On a welding robot, a push rod swings on this pin, which stands out from the aluminium lever that the rod drives. Measured from the outer face of the rod's eye: a roller bearing of 20 mm bore and 42 mm outside fills 0 to 30 mm, a loose ring 30 to 33, and a steel bush of 20 mm bore 33 to 68.5, whose 52 mm flange, 33 to 38, bears on the lever; the lever's back face is at 69, under a hardened washer 6 mm thick with a 17 mm bore. The rod loads the bearing's middle with up to 14 kN, back and forth, and 50 kN of clamping must keep the stack shut. The eye is 56 mm across and turns; its bearing's seals need shelter from spatter. Build rate: 400 a year, one each.

The rod pulls 18 mm outside the bush, so the pin bends: 14,000 × 18 / (π × 20³ / 32) = 321 MPa if the clamping gave no help. That calls for tempered 42CrMo4, turned, ground on its 20 mm shank and blackened. An M16 thread passes the washer and gives the 50 kN; in the 13 mm relief behind it that is 50,000 / 133 = 377 MPa. The shank is 68 mm long and ends 1 mm short of the lever's back face, so the nut always pulls on the washer and never on the shank's shoulder. At the other end a 27 mm collar bears on the bearing's inner ring alone. Beyond it the head widens to 48 mm and covers the 42 mm bearing, 1 mm clear of the turning eye. Two 5 mm holes in the head take a pin spanner while the nut is tightened. They lie over the bearing, and right through the head's 3 mm they would let spatter in. So they are flat-bottomed and 2 mm deep, which leaves a floor of 1 mm.

The part in build123d (millimetres):

```python
"""Tail pin."""

import math
from typing import NamedTuple
from build123d import *

LEAD_IN = 0.5                       # chamfer at bores and shaft ends
PITCH = {3: 0.5, 4: 0.7, 5: 0.8, 6: 1.0, 8: 1.25, 10: 1.5, 12: 1.75, 16: 2.0}


def below(z): return Plane((0, 0, z), (1, 0, 0), (0, 0, -1))


def polar(r, angle): return r * math.cos(math.radians(angle)), r * math.sin(math.radians(angle))


def circle(pcd, count, start=0): return [polar(pcd / 2, start + 360 * k / count) for k in range(count)]


class Holes(NamedTuple):
    """Like holes in one face, whose normal points out of the metal."""
    face: Plane
    at: list
    d: float
    depth: float
    kind: str = "through"  # through, reamed, slot, tapped (blind) or tapped through
    sink: tuple = None     # counterbore: diameter, depth; with no depth, a countersink
    pitch: float = None    # of a fine thread

    def places(self, lift=0):
        return [Location(self.face) * Pos(x, y, lift) for x, y in self.at]


def bevelled(points, size=LEAD_IN, inside=False):
    """A turned outline (diameter, z), z rising, with a chamfer on both ends and on each outer corner."""
    s = -1 if inside else 1
    path = [(points[0][0] - s * 99, points[0][1]), *points, (points[-1][0] - s * 99, points[-1][1])]
    out = []
    for (d0, z0), (d, z), (d1, z1) in zip(path, path[1:], path[2:]):
        if z0 == z and d1 == d and s * (d - d0) > 2.5 * size:
            out += [(d - 2 * s * size, z), (d, z + size)]
        elif d0 == d and z1 == z and s * (d - d1) > 2.5 * size:
            out += [(d, z - size), (d - 2 * s * size, z)]
        else:
            out.append((d, z))
    return out


def steps(z, *rows):
    """A stepped outline from z on: each row is a diameter and the z at which it ends."""
    ends = [z, *(row[1] for row in rows)]
    return [point for (d, end), start in zip(rows, ends) for point in ((d, start), (d, end))]


ROD_GAP = 3
ROD_BEARING = (20, 42, 30)                      # SL04 5004, 49 kN static; the rod carries up to 14 kN
TAIL_T = 36                                     # over the bush's flange; the rod hangs on one side, and bends the tail across its thickness
TAIL_GRIP = ROD_BEARING[2] + ROD_GAP + TAIL_T - 1
PIN_D = ROD_BEARING[0] - 0.005
PIN_NUT = 16
PIN_HEAD = 4
PIN_COLLAR = 27
PIN_RELIEF = (13, 3)
TAIL_HEAD, TAIL_HEAD_GAP, TAIL_THREAD = 48, 1, 24  # the tail pin's head covers the rod's bearing
TAIL_PIN_OUT = bevelled(steps(-PIN_HEAD, (TAIL_HEAD, -TAIL_HEAD_GAP), (PIN_COLLAR, 0), (PIN_D, TAIL_GRIP), (PIN_NUT, TAIL_GRIP + TAIL_THREAD)))
TAIL_HEAD_FLOOR = 1                             # left under the spanner's holes, to keep spatter off the bearing
TAIL_HEAD_HOLES = Holes(below(-PIN_HEAD), circle(37, 2), 5, PIN_HEAD - TAIL_HEAD_GAP - TAIL_HEAD_FLOOR)  # for a pin spanner


def turned(outside, inside=(), on=Plane.XY):
    """The half section of a round piece about the normal of a plane; a bore that stops short is blind."""
    first, last = outside[0][1], outside[-1][1]
    inside = list(inside) or [(0, first), (0, last)]
    back = [*([(0, last), (0, inside[-1][1])] if inside[-1][1] < last else []), *inside[::-1], *([(0, inside[0][1]), (0, first)] if inside[0][1] > first else [])]
    with BuildSketch(Plane(on.origin, on.x_dir, -on.y_dir)) as section:
        Polygon(*[(d / 2, z) for d, z in (*outside, *back)], align=None)
    return section.sketch


def lathe(outside, inside=(), on=Plane.XY, mode=Mode.ADD):
    revolve(turned(outside, inside, on), Axis(on.origin, on.z_dir), mode=mode)


def drill(*groups, bought=False):
    """Cuts groups of holes. A blind thread has three pitches of core hole under it."""
    tools = []
    for h in groups:
        shape = [(h.d, -h.depth - (h.kind != "tapped" and not bought) * 1.5)]
        if h.kind == "tapped" and not bought:
            shape = [(h.d - PITCH[h.d], -h.depth - 3 * PITCH[h.d]), (h.d - PITCH[h.d], -h.depth), *shape]
        if h.sink:
            d, deep = h.sink
            shape += [(h.d, -deep), (d, -deep)] if deep else [(h.d, (h.d - d) / 2), (d, 0)]
        shape.append((shape[-1][0], 0 if bought else 1))
        tool = Solid.revolve(turned(shape).face(), 360, Axis.Z)
        tools += [place * tool for place in h.places()]
    if tools:
        add(tools, mode=Mode.SUBTRACT)


def thread_relief(grip):
    end = grip + PIN_RELIEF[1]
    lathe(steps(grip, (PIN_D, end)), steps(grip, (PIN_RELIEF[0], end)), mode=Mode.SUBTRACT)


with BuildPart() as pin:
    lathe(TAIL_PIN_OUT)
    thread_relief(TAIL_GRIP)
    drill(TAIL_HEAD_HOLES, bought=True)  # to the exact depth, as in bought pieces: 1.5 more would break through the floor

result = pin.part
```
